Design the rear cover of a small worm gearbox, 500 a year. From the output axis and the case's rear face: the face is 76 mm wide and reaches 37 mm up and 53 down, with a 66 mm pocket and M5 threads at (±32, 30) and (±32, -22). The cover holds a 30 x 7 mm bearing, 6 to 13 mm behind the face, with 0.2 mm end play; its 17 mm shaft passes through. A 5 mm pin on the wheel circles at 23 mm radius and stands 2 mm out of the face. It travels from 189 to 339 degrees, anticlockwise from the right as seen from behind, and must be stopped about 5 degrees beyond each end against 9 N m. A cam turns 15.5 mm behind the face. Three M4 pillars at (0, 30) and (±18, -32), and M3 switch screws at (32, 7.2), (32, 13.2) and their opposites, fix to the back.

Bearing, stops and sensor mounts all refer to one axis, so I mill them into a single plate of 6061, 15 mm thick behind the face and 17 mm with its spigot. That stays 0.5 mm clear of the cam.

A spigot 65.94 mm across and 2 mm high centres the plate in the case. Spigot, bearing seat and stop groove are cut in one set-up, so they share a centre. The 30 mm seat ends at a lip 1.8 mm thick with a 26 mm hole, which retains the outer ring and clears the shaft.

The groove is 5.6 mm wide and 5 mm deep from the spigot's face, so the pin enters it by 4 mm. Its ends stop the pin just under 6 degrees past the travel. There the pin presses with 9 / 0.023 = 390 N, about 20 MPa on the aluminium. The pillar and switch threads are blind, which keeps the grease in.

The model, in CadQuery:

```python
"""Gear cover, about the output axis as seen from behind: x to the right, y up, z to the rear. The case's rear face is at z = 62 (LID_Y)."""

import math
import cadquery as cq

CRANK_TILT = 10.6
TRAVEL, OVERRUN = 150, 5  # the controller's range, and how far beyond it the hard stops lie
SHEET_T = 3
WALL_Y = 24
MAIN_BEARING, MAIN_BEARINGS = (17, 30, 7), (28, 68)  # 6903
SHAFT_FLOAT = 0.2
STOP_R = 23
STOP_ANGLE = 200
STOP_GROOVE = (5.6, 5)
CASE_W, CASE_UP, CASE_DOWN, CASE_R, CASE_Y, CASE_L = 76, 37, 53, 6, WALL_Y + SHEET_T, 35
CASE_POCKET = 66
LIP_D = 26
CASE_SCREWS = [(x, y) for y in (-22, 30) for x in (-32, 32)]
LID_T, LID_SPIGOT, SPIGOT_PLAY, PILLAR_HOLE, CARRIER_HOLE = 15, 2, 0.06, 11.5, 8.5
LID_Y = CASE_Y + CASE_L
BACK_Y = LID_Y + LID_T
LIMIT_AT = (30, -6.3)
CARRIER_Y = -2
CARRIER_SLOTS = (13.5, 19.5)
PILLARS = [(0, 30), (-18, -32), (18, -32)]


def polar(radius, angle):
    return radius * math.cos(math.radians(angle)), radius * math.sin(math.radians(angle))


LID_SEAT = MAIN_BEARINGS[1] + MAIN_BEARING[2] + SHAFT_FLOAT - LID_Y + LID_SPIGOT
CARRIER_SCREWS = [(side * (LIMIT_AT[0] - CARRIER_Y), side * (LIMIT_AT[1] + x)) for side in (1, -1) for x in CARRIER_SLOTS]
GROOVE_FROM, GROOVE_SWEEP = STOP_ANGLE - CRANK_TILT - OVERRUN, TRAVEL + 2 * OVERRUN

# the stop groove's sides, each as start, middle and end; its ends are the hard stops
inner, outer = [
    [polar(radius, GROOVE_FROM + f * GROOVE_SWEEP) for f in (0, 0.5, 1)]
    for radius in (STOP_R - STOP_GROOVE[0] / 2, STOP_R + STOP_GROOVE[0] / 2)
]

cover = (
    cq.Workplane("XY", origin=(0, (CASE_UP - CASE_DOWN) / 2, LID_Y))
    .box(CASE_W, CASE_UP + CASE_DOWN, LID_T, centered=(True, True, False))
    .edges("|Z")
    .fillet(CASE_R)
)

# front: spigot, bearing seat and stop groove
cover = (
    cover.copyWorkplane(cq.Workplane("XY", origin=(0, 0, LID_Y - LID_SPIGOT)))
    .circle((CASE_POCKET - SPIGOT_PLAY) / 2)
    .extrude(LID_SPIGOT)
    .moveTo(0, 0)
    .circle(MAIN_BEARING[1] / 2)
    .cutBlind(LID_SEAT)
    .faces("<Z")
    .edges(cq.selectors.RadiusNthSelector(0))
    .chamfer(0.5)
    .moveTo(*outer[0])
    .threePointArc(outer[1], outer[2])
    .tangentArcPoint(inner[2], relative=False)
    .threePointArc(inner[1], inner[0])
    .tangentArcPoint(outer[0], relative=False)
    .close()
    .cutBlind(STOP_GROOVE[1])
)

# holes from the back
cover = (
    cover.copyWorkplane(cq.Workplane("XY", origin=(0, 0, BACK_Y)))
    .pushPoints([(0, 0)])
    .hole(LIP_D)
    .pushPoints(CASE_SCREWS)
    .hole(5.5)
    .pushPoints(PILLARS)
    .hole(4, PILLAR_HOLE)  # M4
    .pushPoints(CARRIER_SCREWS)
    .hole(3, CARRIER_HOLE)  # M3
)

result = cover
```
